On top of each of two steel uprights in a robot's body lies one of these pieces, rising 10 degrees toward the rear; together they carry the plate on which the neck and the stop button's support stand. Taking the centre of the upright's top face, 25 x 26.5 mm, as datum, the 4 mm plate lies on the piece from 21 mm rearward, a hand may strike the button with 200 N at 198 mm rearward, and a ceiling panel is held from below by an M4 screw at 124 mm. The panel's upper face lies 25 mm beneath the plate, and 4,000 pieces are needed a year.

The blow may fall almost wholly on one piece. Its lever from the upright's rear edge is 185 mm, which gives 200 N × 0.185 m = 37 N m. Square tube of 25 x 25 x 1.5 mm has a modulus of about 1,000 mm³, so the stress is about 37 MPa, far below the 235 of S235. The tube is as wide as the upright, fills the 25 mm between panel and plate and offers the plate a flat top.

It is 152 mm long with both ends sawn square. The front end stands 2.5 mm past the upright, which leaves a ledge for the weld; the rear end reaches 136 mm behind the datum.

One 5.4 mm hole in the lower wall takes a clinched M4 nut for the ceiling's screw. It lies 12 mm from the open rear end, so the nut can be brought in there and pressed. The piece is powder coated after welding.

The model, in FreeCAD:

```python
"""Beam. z runs forward along the tube's middle and +y points down; the centre of the upright's top face lies at y = 12.5, z = -23.8."""

import FreeCAD as App
import Part
from FreeCAD import Vector

clinch_hole = {4: 5.4, 5: 6.4, 6: 8.7}  # for self-clinching nuts
tube, tube_wall, tube_r = 25, 1.5, 3
beam_span = (-160, -8)
ceiling_screw_y = -148


def rounded_bar(side, radius, z0, z1):
    """Square bar along z with rounded long edges."""
    bar = Part.makeBox(side, side, z1 - z0, Vector(-side / 2, -side / 2, z0))
    long_edges = [e for e in bar.Edges if e.BoundBox.ZLength > (z1 - z0) / 2]
    return bar.makeFillet(radius, long_edges)


def tube_length(z0, z1):
    """Square tube along z."""
    outer = rounded_bar(tube, tube_r, z0, z1)
    inner = rounded_bar(tube - 2 * tube_wall, tube_r - tube_wall, z0, z1)
    return outer.cut(inner)


part = tube_length(*beam_span)
part = part.cut(Part.makeCylinder(clinch_hole[4] / 2, tube, Vector(0, 0, ceiling_screw_y), Vector(0, 1, 0)))

result = part
Part.show(result)
```
